A robot's turning deck has to report one fixed angle in every turn to an inductive switch, 12 mm in diameter with a range of 4 mm on steel, that stands upright 60 mm from the deck's axis. The deck's aluminium underside passes 6 mm above the switch and offers two M5 threads at radii of 40 and 80 mm. Whatever marks the angle turns inside a bearing bore of 180 mm and around a fixed part 44 mm across, in a dry room, and 300 are needed a year.

The switch must see the mark and miss the deck. At 6 mm the aluminium is beyond its range, so a piece of steel 4 mm thick does the job: it brings the surface to 2 mm, half the range.

The flag is a laser-cut strip of S235, tumbled and zinc plated, with round ends. It is 16 mm wide, so it covers the whole 12 mm face of the switch as it passes. It lies along the radius, with a screw 20 mm to each side of the switch's path, and no screw head ever crosses the switch.

At 56 mm long it spans radii of 32 to 88 mm, which clears both the fixed part at 22 mm and the bore at 90 mm. The 5.5 mm holes leave a little play for setting.

The part in OpenSCAD (millimetres):

```openscad
// Zero flag. The origin is the middle of its lower face, which passes over the switch; the deck's axis lies at y = -60.

$fn = 96;

FLAG_T = 4;
FLAG_BOLTS = 40;
FLAG_W = 16;
FREE_5 = 5.5;
BOTH = [-1, 1];
eps = 0.01;

module at_screws() {
    for (s = BOTH)
        translate([0, s * FLAG_BOLTS / 2, 0])
            children();
}

difference() {
    hull()
        at_screws()
            cylinder(d = FLAG_W, h = FLAG_T);

    at_screws()
        translate([0, 0, -eps])
            cylinder(d = FREE_5, h = FLAG_T + 2 * eps);
}
```
